Needed: 80 a year of the part between a wheel gearbox and its press-on tyre, on a slow indoor heavy-load vehicle.

Axial positions run outwards from the tyre's inner side.
- Tyre: steel band of 285.75 mm bore, 200 mm wide, pressed on from the outer side and held by interference alone.
- Gearbox flange: face at 80 mm, pointing outwards; ten M12 threads on a 202 mm circle; pilot 175.94 mm in diameter, reaching to 196 mm.
- Inboard of its face the gearbox body is up to 226 mm in diameter and turns with the wheel.
- Screws go in from the outer side.
- Radial load 82 kN at the tyre's middle; torque 3.9 kNm at peak, 4.4 under the brake.

The shape is a thick ring with a web inside, which a casting gives nearly to size. Turned from bar, the 38 kg part would start from a blank of over 100 kg, and 80 a year pay for a pattern and core. Cast steel takes the press fit and the wheel load.

The tyre seat is 286.2 mm, 0.45 over the band's bore. Its last 20 mm are turned down to 280 mm, so the tyre starts straight before the press takes hold.

The web is 30 mm thick and lies from 80 to 110 mm, only 5 mm off the tyre's middle, so the load barely tips it. Ten M12 screws at about 60 kN hold 10 x 60 x 0.15 x 0.101 = 9 kNm by friction, twice the brake's torque.

Both recesses are 232 mm in diameter. The inner one clears the gearbox by 3 mm all round, and the rim left is 27 mm thick, 24 at the lead-in. Tyre seat, pilot and web face are turned in one chucking, so the tyre runs true. But the pressed-on band squeezes the centre at about 15 MPa, which puts some 60 MPa round the ring and about 80 at the edge of the pilot bore, where the web is stressed most. That closes the bore by 80 / 210,000 x 176 = 0.07 mm. A bore of 176 mm has only 0.06 mm of play, and would end up too tight for the gearbox. So it is turned to 176.1 mm before the tyre goes on, and 0.16 - 0.07 = 0.09 mm of play is left for the wheel to slide on.

The model, in build123d:

```python
"""Wheel centre."""

import math
from build123d import *

TREAD_W = 200
BAND_D = 286.2
HUB_PILOT = 176.1  # turned before the tyre goes on, which closes it by about 0.07
HUB_PCD = 202
GEARBOX_BOLTS = 10
CENTRE_WEB, CENTRE_ROOM, LEAD_IN = (80, 110), 232, (280, 20)
CLEAR = {3: 3.4, 4: 4.5, 5: 5.5, 6: 6.6, 8: 9, 10: 11, 12: 13.5, 16: 17.5}
STANDING = (Align.CENTER, Align.CENTER, Align.MIN)
HANGING = (Align.CENTER, Align.CENTER, Align.MAX)


def polar(diameter, count, start=0):
    return [(diameter / 2 * math.cos(a), diameter / 2 * math.sin(a)) for a in (math.radians(start + k * 360 / count) for k in range(count))]


def tapped(diameter, depth, points, z):
    """Plain holes, down from z, in the open part."""
    with Locations(*[(x, y, z) for x, y in points]):
        Cylinder(diameter / 2, depth, align=HANGING, mode=Mode.SUBTRACT)


def step(diameter, z0, z1, mode=Mode.ADD):
    """A round step from z0 to z1 in the open part."""
    with Locations((0, 0, z0)):
        Cylinder(diameter / 2, z1 - z0, align=STANDING, mode=mode)


def bored(diameter, z0, z1):
    step(diameter, z0, z1, Mode.SUBTRACT)


def rim(part, diameter, z):
    """The round edge of that diameter about the z axis, at that height."""
    return [e for e in part.edges().filter_by(GeomType.CIRCLE)
            if abs(e.radius - diameter / 2) < 1e-3 and (e.arc_center - Vector(0, 0, z)).length < 1e-3]


def tyre_seat(part):
    """The seat of a press-on tyre with its lead-in, in the open part."""
    step(BAND_D, 0, TREAD_W - LEAD_IN[1])
    step(LEAD_IN[0], TREAD_W - LEAD_IN[1], TREAD_W)
    chamfer(rim(part, BAND_D, TREAD_W - LEAD_IN[1]) + rim(part, BAND_D, 0), 2)


with BuildPart() as part:
    tyre_seat(part)
    bored(CENTRE_ROOM, 0, CENTRE_WEB[0])
    bored(HUB_PILOT, *CENTRE_WEB)
    bored(CENTRE_ROOM, CENTRE_WEB[1], TREAD_W)
    chamfer(rim(part, HUB_PILOT, CENTRE_WEB[0]), 1)
    tapped(CLEAR[12], CENTRE_WEB[1] - CENTRE_WEB[0], polar(HUB_PCD, GEARBOX_BOLTS), CENTRE_WEB[1])

result = part.part
```
